This part joins an arm tube to the body of a six-rotor spray drone and lets the arm fold down.

Datum: the fold axis; x outward along the tube, z up, square to it.
- Turns on a 6 mm pin, between two friction flanges, 15 mm across and 1 mm thick. They slide in a fork with a gap of 32.2 mm, and disc springs press them onto this part's sides with 1.35 kN.
- Tube: 25 mm, axis at z 9.5, its end at x 16. A 3 mm dowel enters its side at x 29.
- In flight the tube rises 9° and this part bears on an upright wall 6 mm inboard of the axis.
- Folded 90°, it stops under a plate: underside 9 mm below the axis, edge 8 mm inboard.
- A latch 8 mm wide turns 12° on a 3 mm pin at x 7, z 20.5. Its 5.5 mm spring stands at x 23, z 23.5.
- Leads pass into the tube with their plugs on, 10.2 × 5.2 mm. An oval silicone sleeve, pressed into this part, keeps them off the metal: 15.2 × 9.2 mm outside, 13.2 × 7.2 mm inside, 18 mm long.
- Load: 58 N of lift at x 400.
- Wet, outdoors; 240 a year.

58 N at 400 mm is 23 N m, and it must go into the upright wall without play. I mill the part from 6061 and anodise it, because the friction flanges rub on its sides. It is 30 mm wide. With both flanges that makes 32 mm in the fork's 32.2 mm, so the flanges are free to slide and the springs can press them onto the part. The 0.2 mm stays as play along the fold axis.

The back face leans 9°, so in flight it lies flat on the wall. The heel is cut to lie flat under the plate when folded.

The tube sits in a bore of 25.1 mm, 40 mm deep, with a 2.25 mm wall. A 1.2 mm slit underneath and one M3 screw close it. The screw is 9 mm from the mouth, where the slit sleeve gives most easily. The dowel fixes the tube's angle and how far it goes in.

An oval way of 15 × 9 mm takes the silicone sleeve, and the 13.2 × 7.2 mm inside it just lets the plugs through. The sleeve is too short to keep the leads off the metal: the way is 20.3 mm long at its lower edge, so 18 mm of sleeve leaves 2.3 mm bare at the back, where the leads bend as the arm folds. The sleeve must be 21 mm long, and be trimmed flush with the back face once it is pressed in. The latch has a slot 8.3 mm wide. Its pin slides through most of the width and is tight only over the last 4 mm, so it goes in without a long press.

The part in OpenSCAD (millimetres):

```openscad
// Knuckle. The origin is on the tube's axis, 9.5 above the fold axis. Its back meets the upright wall in flight, its heel the plate when folded.

$fn = 96;

LOWER_T = 2;
RISE = 9;
PIVOT_UP = 7;
PIVOT_DROP = 9.5;
PIVOT_D = 6;
ARM_D = 25;
SLEEVE_R = 14.8;
GRIP = 40;
TUBE_IN = 15;
PIN_HOLE = 3.03;
PIN_FROM_END = 14;
DOWEL_HOLE = 2.97;
FIT = 0.1;  // play of a tube in its milled socket
STOP = 6;
KNUCKLE_W = 30;
WAY_W = 15;
WAY_H = 9;
// the pinch screws and their lugs
LUG_REACH = 23;
LUG_HALF = 6.5;
PINCH_R = 18.5;
PINCH_SEAT = 5;
KNUCKLE_PINCH_X = 46;
// the slitting saw passes this far into the bore
SLIT = 1.2;
SAW_D = 40;
SAW_PAST = 2;
LATCH_X = 7;
LATCH_Z = 11;
LATCH_SLOT = 8.3;
LATCH_FLOOR = 7.5;
LATCH_SLOT_END = 13.5;
LATCH_SLOT_R = 2.6;
LATCH_PIN_GRIP = 4;  // the latch's pin slides into the knuckle, and is tight over this last stretch only
SPRING_X = 23;
SPRING_Z = 14;
SPRING_SEAT_D = 6;
M3_CLEAR = 3.4;
PINCH_HEAD_D = 6.5;
TO_X = [0, 90, 0];
TO_Y = [-90, 0, 0];
EPS = 0.01;

// What a hole takes away, from z = 0 down: [diameter, depth] steps, each narrower than the last, and a lead-in chamfer.
module drilled(steps, lead = 0) {
    for (s = steps)
        translate([0, 0, -s[1]]) cylinder(d = s[0], h = s[1] + EPS);
    if (lead > 0) {
        r = steps[0][0] / 2;
        translate([0, 0, -lead]) cylinder(r1 = r, r2 = r + lead + EPS, h = lead + EPS);
    }
}

// A sleeve's section, drawn out along x into a lug for the pinch screw.
module teardrop(radius, reach) {
    offset(r = 2) offset(delta = -2) hull() {
        circle(radius);
        translate([reach - 1, -LUG_HALF]) square([1, 2 * LUG_HALF]);
    }
}

// What the slitting saw takes away in the plane y = 0, between two places of its centre.
module saw_cut(start, end, d) {
    rotate([90, 0, 0]) linear_extrude(SLIT, center = true) hull()
        for (p = [start, end]) translate(p) circle(d = d);
}

// For an M3 screw that comes from +y: its head's seat, clear up to the slit, tapped beyond it.
module pinch_hole() {
    translate([0, 20, 0]) rotate(TO_Y)
        drilled([[PINCH_HEAD_D, 20 - PINCH_SEAT], [M3_CLEAR, 20], [3, 40]]);
}

KNUCKLE_SAW = [for (x = [TUBE_IN + GRIP + 15, TUBE_IN + 14]) [x, -(ARM_D + SAW_D) / 2 + SAW_PAST]];

half = KNUCKLE_W / 2;
end = TUBE_IN + GRIP;
boss = KNUCKLE_W / 2 - PIVOT_DROP;

function back(z) = [((z + PIVOT_DROP) * sin(RISE) - STOP) / cos(RISE), z];
function heel(z) = [((z + PIVOT_DROP) * sin(RISE) + PIVOT_UP + LOWER_T) / cos(RISE), z];

kink = (STOP - boss * cos(RISE)) / sin(RISE) - PIVOT_DROP;

module side() {
    // the inner corner at the heel is rounded
    offset(r = -3.2) offset(delta = 3.2) polygon(concat(
        [for (i = [0:24]) let (a = 180 + 90 * i / 24) [boss * cos(a), boss * sin(a) - PIVOT_DROP]],
        [heel(-half), heel(-LUG_REACH), [end - 4, -LUG_REACH], [end, 4 - LUG_REACH],
         [end, half], back(half), back(kink)]
    ));
}

// All that lies around the sleeve.
module waste() {
    difference() {
        translate([TUBE_IN, -30, -30]) cube([GRIP + 1, 60, 60]);
        translate([TUBE_IN - 1, 0, 0]) rotate(TO_X)
            linear_extrude(GRIP + 3) teardrop(SLEEVE_R, LUG_REACH + 0.5);
    }
}

module knuckle() {
    difference() {
        rotate([90, 0, 0]) linear_extrude(KNUCKLE_W, center = true) side();
        waste();

        // the tube's socket
        translate([end, 0, 0]) rotate(TO_X) drilled([[ARM_D + FIT, GRIP]], lead = 0.5);

        // the way through the back
        translate([-STOP, 0, 0]) rotate([90, 0, 90]) linear_extrude(TUBE_IN + STOP + EPS) hull()
            for (s = [-1, 1]) translate([s * (WAY_W - WAY_H) / 2, 0]) circle(d = WAY_H);

        // the pivot
        translate([0, 0, -PIVOT_DROP]) rotate(TO_Y)
            cylinder(d = PIVOT_D, h = KNUCKLE_W + 2, center = true);

        // the latch's pin
        translate([LATCH_X, half, LATCH_Z]) rotate(TO_Y)
            drilled([[PIN_HOLE, KNUCKLE_W - LATCH_PIN_GRIP], [DOWEL_HOLE, KNUCKLE_W + EPS]]);

        // the tube's pin
        translate([TUBE_IN + PIN_FROM_END, 0, 0]) rotate(TO_Y)
            cylinder(d = DOWEL_HOLE, h = half);

        // the latch's slot
        translate([LATCH_SLOT_END - 30, -LATCH_SLOT / 2, LATCH_FLOOR]) linear_extrude(10)
            offset(r = LATCH_SLOT_R) offset(delta = -LATCH_SLOT_R) square([30, LATCH_SLOT]);

        // the spring's seat
        translate([SPRING_X, 0, SPRING_Z]) cylinder(d = SPRING_SEAT_D, h = 2);

        // the pinch screw and its slit
        translate([KNUCKLE_PINCH_X, 0, -PINCH_R]) pinch_hole();
        saw_cut(KNUCKLE_SAW[0], KNUCKLE_SAW[1], SAW_D);
    }
}

knuckle();
```
